A trestle holds the hinge of a simulator's guide arm, and this beam ties its two legs together near the top. The legs are 150 mm square hollow sections with 20 mm corner radii, which lean toward each other by 7.7° from upright. At 2,130 mm above the floor their inner faces are 2,114 mm apart. The arm's bearings sit on the legs at 2,480 mm and can push sideways with up to 33 kN, in both directions as the cab yaws. A lower tie joins the legs at 1,050 mm. The turning arm needs everything above 2,340 mm free. One beam is needed, for indoor use.

Above the lower tie nothing braces the legs sideways, so the beam and legs work as a portal frame, and the beam's depth makes it stiff. Each leg takes 16.5 kN. With the legs' point of no bending halfway between the ties, the beam's end sees 16.5 × (540 + 350) mm = 14.7 kN m.

An S355 hollow section of 300 by 100 by 10, set on edge, carries that at about 30 MPa. A 120 mm square section with 8 mm walls would reach 126 MPa and bend far more, which the cab would feel as sway.

The 100 mm width fits the 110 mm flat of the legs and leaves 5 mm at each side for the welds. A fillet with a longer leg runs a little onto the corner radii. The sections are cold-formed, and with an inside radius of only 10 mm on a 10 mm wall, EN 1993-1-8 does not let just any S355 be welded on the corners or within 50 mm of them. Legs and beam must therefore be bought as aluminium-killed S355J2H with at most 0.18% carbon, 0.020% phosphorus and 0.012% sulphur, which may be welded there in walls up to 12.5 mm. The top edge lies at 2,280 mm, 60 mm under the arm's space. Both ends are sawn at 7.7° to meet the leaning legs, and the beam is welded in.

CAD program (build123d, mm):

```python
"""Trestle beam. The solid runs along z from the middle of one sawn end, with x up; the heights among the sizes below are from the floor."""

import math
from typing import NamedTuple
from build123d import *

X = Vector(1, 0, 0)
Z = Vector(0, 0, 1)
ON_BASE = (Align.CENTER, Align.CENTER, Align.MIN)


def frame(origin=(0, 0, 0), z=Z, x=None):
    return Location(Plane(origin, x_dir=x, z_dir=z))


def point(place, *xyz):
    return (place * Pos(*xyz)).position


def way(place, *xyz):
    return point(place, *xyz) - place.position


def sided(vector, side):
    vector = Vector(vector)
    return Vector(side * vector.X, vector.Y, vector.Z)


class Stock(NamedTuple):
    """A stock section: "box", "rect", "tube" or "round"."""

    kind: str
    w: float
    h: float = 0
    wall: float = 0
    r: float = 0


def hollow(w, h, wall):
    """A cold-formed steel hollow section to EN 10219."""
    return Stock("box", w, h, wall, 2 * wall)


class Member:
    """A sawn length from start to end. Its section's w lies toward across, and its ends are mitred to the planes with the normals "on"."""

    def __init__(self, stock, start, end, across, on=(None, None), holes=()):
        run = Vector(end) - Vector(start)
        axis = run.normalized()
        across = (Vector(across) - axis * axis.dot(Vector(across))).normalized()
        self.stock, self.length, self.place = stock, run.length, frame(start, axis, across)
        self.mitres = [0 if n is None else math.degrees(math.atan(-across.dot(n) / axis.dot(n))) for n in on]
        own = self.place.inverse()
        self.holes = [hole._replace(at=point(own, hole.at), along=way(own, hole.along)) for hole in holes]


BEAM = hollow(200, 150, 10)
SOLE = (360, 200, 12)
BASE_TOP = SOLE[2] + BEAM.h
RAIL_X = 1400
TRESTLE_Y = 4400
TRESTLE_TOP = 2370
TRESTLE_X = 1100
TRESTLE_LEG = Member(hollow(150, 150, 10), (RAIL_X, TRESTLE_Y, BASE_TOP), (TRESTLE_X, TRESTLE_Y, TRESTLE_TOP), X, (Z, Z))


def trestle_tie(stock, z):
    face = way(TRESTLE_LEG.place, X)
    x = RAIL_X - (TRESTLE_LEG.stock.w / 2 + (z - BASE_TOP) * face.Z) / face.X
    return Member(stock, (-x, TRESTLE_Y, z), (x, TRESTLE_Y, z), Z, (sided(face, -1), face))


TRESTLE_BEAM = trestle_tie(hollow(300, 100, 10), TRESTLE_TOP - 240)


def peg(diameter, at, along, length, mode=Mode.ADD):
    """A cylinder from a point, added to or cut from the part that is being built."""
    with Locations(frame(at, along)):
        Cylinder(diameter / 2, length, align=ON_BASE, mode=mode)


def drill(holes):
    for hole in holes:
        peg(hole.core, hole.at, hole.along, hole.depth, Mode.SUBTRACT)
        with Locations(frame(hole.at + hole.along * hole.depth, hole.along)):
            Cone(hole.core / 2, 0, 0.3 * hole.core, align=ON_BASE, mode=Mode.SUBTRACT)
        if hole.thread:
            peg(hole.d, hole.at, hole.along, hole.thread, Mode.SUBTRACT)


def stock_section(stock):
    with BuildSketch() as sketch:
        for inset, mode in ((0, Mode.ADD), (stock.wall, Mode.SUBTRACT))[: 2 if stock.wall else 1]:
            if stock.kind in ("tube", "round"):
                Circle(stock.w / 2 - inset, mode=mode)
            elif stock.r > inset:
                RectangleRounded(stock.w - 2 * inset, stock.h - 2 * inset, stock.r - inset, mode=mode)
            else:
                Rectangle(stock.w - 2 * inset, stock.h - 2 * inset, mode=mode)
    return sketch.sketch


def on(body, place, *stations):
    """Stations (x, y, z) or (x, y, z, heading) in a body's own frame."""
    return [(body, point(place, x, y, z), *(way(place, heading) for heading in more)) for x, y, z, *more in stations]


member = TRESTLE_BEAM

spare = [member.stock.w if mitre else 0 for mitre in member.mitres]
with BuildPart() as bar:
    extrude(Pos(Z=-spare[0]) * stock_section(member.stock), amount=member.length + sum(spare), dir=Z)
    for z, mitre, keep in zip((0, member.length), member.mitres, (Keep.TOP, Keep.BOTTOM)):
        if mitre:
            split(bisect_by=Plane((0, 0, z), z_dir=(-math.tan(math.radians(mitre)), 0, 1)), keep=keep)
    drill(member.holes)

result = bar.part
```
